A small robot car carries each gearmotor under its flat deck. Two of these parts, one on each side of the gearbox, hold it there; 8,000 are needed a year.

Heights are measured down from the deck's top face.
- The deck is 3 mm thick, within 8%. The part passes through an opening 11.4 mm long: inboard a closed one 2.9 mm wide, outboard one that reaches 2.7 mm in from the deck's edge.
- The gearbox is 18.8 mm thick and 22.5 mm high, with its top against the deck's underside.
- Two M3 screws cross gearbox and both parts, at 5.5 and 23 mm down. A driver set to 0.1 N m tightens each, which clamps with 170 N.
- Outboard, the wheel's rim runs 5.5 mm from the gearbox, and a 2 mm screw head must fit in that gap too.
- The stalled motor twists the gearbox with 0.08 N m.
- Use is indoors, and pupils assemble it by hand.

A flat T does the whole job: its head rests on the deck and its stem hangs beside the gearbox. I cut it by laser from 2.5 mm acrylic, with no bending and no tool to pay for. With a 2 mm screw head outside it, 1 mm is left to the wheel.

The stem is 11 mm wide, 0.4 mm less than the openings. The head is 16 mm wide and 5 mm high, so it overlaps the deck by about 2.3 mm at each end.

Deck thickness can vary by 0.24 mm, so round holes could hold the head off its seat. The screw openings are therefore slots, 3.8 mm long and 3.2 wide. A screw head bears on about 14 mm² around one: 170 N makes 12 MPa, which acrylic stands.

The stem runs 28 mm down, leaving 3.1 mm below the lower slot. A 1 mm round relief in each corner under the head keeps cracks from starting.

The part in FreeCAD (millimetres):

```python
"""Motor tab. Lies flat, with the underside of its head on y = 0."""

import FreeCAD as App
import Part
from FreeCAD import Vector

SHEET = 3
TAB_T = 2.5
TAB_HEAD_W, TAB_HEAD_H = 16, 5
TAB_STEM_W = 11
TAB_HEAD_R = 1
TAB_STEM_L, TAB_FOOT_R = 28, 2
TAB_RELIEF = 1  # keeps cracks from starting under the head
TAB_SLOT = (3.8, 3.2)  # for an M3: its length takes up the deck's thickness, so that the head always seats
TYRE_D = 66
CASE_H = 22.5
MOUNT_PITCH = 17.5
AXLE_Z = TYRE_D / 2
DECK_Z = AXLE_Z + CASE_H / 2
DECK_TOP = DECK_Z + SHEET


def upright_edges(shape, y):
    return [
        e for e in shape.Edges
        if abs(e.CenterOfMass.y - y) < 1e-4 and abs(e.CenterOfMass.z - TAB_T / 2) < 1e-4
    ]


def slot(y):
    length, width = TAB_SLOT
    r = width / 2
    h = (length - width) / 2
    wire = Part.Wire([
        Part.LineSegment(Vector(r, y - h, 0), Vector(r, y + h, 0)).toShape(),
        Part.Arc(Vector(r, y + h, 0), Vector(0, y + h + r, 0), Vector(-r, y + h, 0)).toShape(),
        Part.LineSegment(Vector(-r, y + h, 0), Vector(-r, y - h, 0)).toShape(),
        Part.Arc(Vector(-r, y - h, 0), Vector(0, y - h - r, 0), Vector(r, y - h, 0)).toShape(),
    ])
    return Part.Face(wire).extrude(Vector(0, 0, TAB_T))


head = Part.makeBox(TAB_HEAD_W, TAB_HEAD_H, TAB_T, Vector(-TAB_HEAD_W / 2, 0, 0))
stem = Part.makeBox(TAB_STEM_W, TAB_STEM_L, TAB_T, Vector(-TAB_STEM_W / 2, -TAB_STEM_L, 0))
tab = head.fuse(stem).removeSplitter()
tab = tab.makeFillet(TAB_HEAD_R, upright_edges(tab, TAB_HEAD_H))
tab = tab.makeFillet(TAB_FOOT_R, upright_edges(tab, -TAB_STEM_L))

# Each relief's seam is turned into the open corner, so that its wall stays one face
for x, angle in ((-TAB_STEM_W / 2, 225), (TAB_STEM_W / 2, -45)):
    relief = Part.makeCylinder(TAB_RELIEF / 2, TAB_T)
    relief.Placement = App.Placement(Vector(x, 0, 0), App.Rotation(Vector(0, 0, 1), angle))
    tab = tab.cut(relief)

for side in (-1, 1):
    tab = tab.cut(slot(AXLE_Z - DECK_TOP + side * MOUNT_PITCH / 2))

result = tab
Part.show(result)
```
